Cooling air for a benchtop centrifuge passes through a 70 mm hole in its base. We need a duct below it, open at front and rear, so that the hole doesn't face the bench. Measure from the hole's centre on the base's underside: x rearward, y sideways, z up. The bench is at z −17.

M4 nuts sit at (−100, ±165) and (135, ±165). Screw heads hang 4.9 mm down, out to y ±123. A foam strip, 248 mm wide and 3 mm thick, is stuck inside from x 124 to 194, under two of those heads. Keep clear of the 29 mm feet at (−164, ±166) and (177, ±166) and of the 8 mm spill drains at (160, ±150). Between x −144 and 134, cover the joint between base and housing, 178 to 180 mm out. We build 3,000 a year.

A shallow trough with flat flanges does this in one sheet: 1.52 mm DC01 steel, laser-cut, given four 45° bends and powder-coated. At 3,000 a year it needs no tool of its own.

The depth is a compromise. At 10 mm overall, 8.5 mm remains inside. Foam and screw heads take 3 + 4.9 = 7.9 mm of that, and 7 mm stays free above the bench. The front opening is about 260 x 8.5 = 2,200 mm². The rear one loses 248 x 3 mm to the foam and keeps about 1,470 mm². Together that nearly equals the hole's 3,850 mm². But the air must also pass the ring between the hole's edge and the trough's floor, which is only π x 70 x 8.5 = 1,870 mm², half the hole. So the tray does throttle the air, and the centrifuge's heat run must be done with it in place. Each further millimetre of depth would add 220 mm² there and take one from the 7 mm above the bench.

The flanges run out to 180 mm and so close the joint between base and housing. Behind x 142 they are cut back to 135 mm from the centre, bend and all, which frees the rear feet and leaves 11 mm to the drains. A cut at 139 mm would clear both too, but it would leave a lip only 3 mm wide beyond the bend, where a press brake needs about 6 mm in this sheet: the lip would stay unbent and stand up against the base. Without it, the trough's walls end 1.7 mm below the base there, and the slit only adds a little to the rear opening. The trough itself runs on to x 197. Four 5 mm holes take the M4 screws.

The part in OpenSCAD (millimetres):

```openscad
// Air tray.

$fn = 96;

SHEET = 1.52;
NOTCH_X = [-144, 142];
TRAY_X = [-144, 197];
TRAY_HALF = 136;
TRAY_DEPTH = 10;
TRAY_SCREWS = [for (x = [-100, 135], y = [-165, 165]) [x, y]];
HALF = 180;

eps = 0.01;
top = -SHEET / 2;
low = SHEET / 2 - TRAY_DEPTH;
front = TRAY_X[0];
rear = TRAY_X[1];

function heading(p, q) = atan2(q.y - p.y, q.x - p.x);
function normal(a) = [-sin(a), cos(a)];

// One face of a bent sheet, at distance d to the left of its middle line; r is the middle line's bend radius.
function sheet_face(points, r, d) =
    let (last = len(points) - 1, steps = ceil($fn / 8))
    [
        points[0] + d * normal(heading(points[0], points[1])),
        for (i = [1 : last - 1])
            let (
                a = heading(points[i - 1], points[i]),
                b = heading(points[i], points[i + 1]),
                s = sign(b - a),
                centre = points[i] - r * tan(abs(b - a) / 2) * [cos(a), sin(a)] + s * r * normal(a)
            )
            for (k = [0 : steps])
                centre + (d - s * r) * normal(a + (b - a) * k / steps),
        points[last] + d * normal(heading(points[last - 1], points[last]))
    ];

// The section of a bent sheet, from the corners of its middle line; the inside radius is one thickness.
module folded(points, t) {
    upper = sheet_face(points, 1.5 * t, t / 2);
    lower = sheet_face(points, 1.5 * t, -t / 2);
    polygon(concat(lower, [for (i = [len(upper) - 1 : -1 : 0]) upper[i]]));
}

// Cuts the rear corner of the flange, with a chamfer where the notch meets the side.
module notch() {
    translate([0, 0, -SHEET - eps])
        linear_extrude(SHEET + 2 * eps)
            polygon([
                [rear + eps, TRAY_HALF],
                [NOTCH_X[1], TRAY_HALF],
                [NOTCH_X[1], HALF - 8],
                [NOTCH_X[1] - 8 - eps, HALF + eps],
                [rear + eps, HALF + eps]
            ]);
    // The bend goes too: a lip beyond it would be too narrow to fold. The cut is square to the trough's wall.
    translate([NOTCH_X[1], TRAY_HALF - SHEET, top - SHEET])
        rotate([45, 0, 0])
            translate([0, 0, -SHEET])
                cube([rear - NOTCH_X[1] + eps, 4 * SHEET, 2 * SHEET]);
}

// Round holes through the sheet.
module holes(places, d, depth) {
    for (p = places)
        translate([p.x, p.y, -depth - eps])
            cylinder(d = d, h = depth + 2 * eps);
}

difference() {
    translate([front, 0, 0])
        rotate([90, 0, 90])
            linear_extrude(rear - front)
                folded([
                    [-HALF, top],
                    [-TRAY_HALF, top],
                    [top - low - TRAY_HALF, low],
                    [TRAY_HALF + low - top, low],
                    [TRAY_HALF, top],
                    [HALF, top]
                ], SHEET);

    notch();
    mirror([0, 1, 0]) notch();

    holes(TRAY_SCREWS, 5, SHEET);
}
```
